- Backs the foam of a vacuum gripper. Plate and foam are changed together, by hand.
- Datum: plate centre, z = 0 on its underside.
- Above: a chamber body, 300 × 350, R15. Ten M6 thumb screws come down through it at (±140, 0), (±140, ±133) and (±75, ±165), each into a 9.4 mm bore, 8.5 deep. No screws can stand further in.
- Also above: a 3 mm sponge gasket that parts the cells and has 2 mm of room. It must stay squeezed in the middle.
- Below: glued foam, 300 × 350, with 20 mm air holes on a centred grid of 7 × 8, 39 apart in x and 40 in y. A 0.2 mm dust mesh lies in the glue.
- When gripping, air pressure draws the plate up; the screws carry only the pad's weight and the gasket's push.
- 120 a year, and spares.

Only the rim is held, yet the gasket pushes over the whole face. So this is a 6 mm plate and not thin sheet: stiffness grows with the cube of thickness, and 3 mm would be an eighth as stiff. The squeeze left in the middle still has to be measured.

I laser-cut it from 5052 and anodise it. Its outline follows the chamber body and the foam, so the pad's sides are flush.

Over each cell is a window of 22 × 26 mm, R4. It is larger than the foam's 20 mm hole and doesn't throttle it, and it leaves webs of 17 and 14 mm as a bed for glue and gasket.

Ten 8.7 mm holes take M6 clinch standoffs. These reach up into the chamber's bores, so they place the pad before the screws are turned.

CAD program (CadQuery, mm):

```python
"""Foam plate."""

import cadquery as cq

PAD_W, PAD_L, PAD_R = 300, 350, 15
PLATE_T = 6  # carries foam and mesh, and comes off with them; stiff enough to squeeze its gasket from the rim alone
CELL_COLUMNS = 7
CELL_ROWS = 8
CELL_PITCH_X = 39
CELL_PITCH_Y = 40
CELL_R = 4
WINDOW_W, WINDOW_L = 22, 26  # over each cell, in the plate
KNOB_EDGE, KNOB_SIDE_Y, KNOB_END_X = 10, 133, 75
KNOBS = [(s * (PAD_W / 2 - KNOB_EDGE), k * KNOB_SIDE_Y) for s in (-1, 1) for k in (-1, 0, 1)] + [(k * KNOB_END_X, s * (PAD_L / 2 - KNOB_EDGE)) for s in (-1, 1) for k in (-1, 1)]
STANDOFF_D = 8.7

window = cq.Workplane("XY").rect(WINDOW_W, WINDOW_L).extrude(PLATE_T).edges("|Z").fillet(CELL_R).val()
windows = (
    cq.Workplane("XY")
    .rarray(CELL_PITCH_X, CELL_PITCH_Y, CELL_COLUMNS, CELL_ROWS)
    .eachpoint(lambda loc: window.moved(loc))
)
standoffs = cq.Workplane("XY").pushPoints(KNOBS).circle(STANDOFF_D / 2).extrude(PLATE_T)

plate = (
    cq.Workplane("XY")
    .rect(PAD_W, PAD_L)
    .extrude(PLATE_T)
    .edges("|Z")
    .fillet(PAD_R)
    .cut(windows)
    .cut(standoffs)
)

result = plate
```
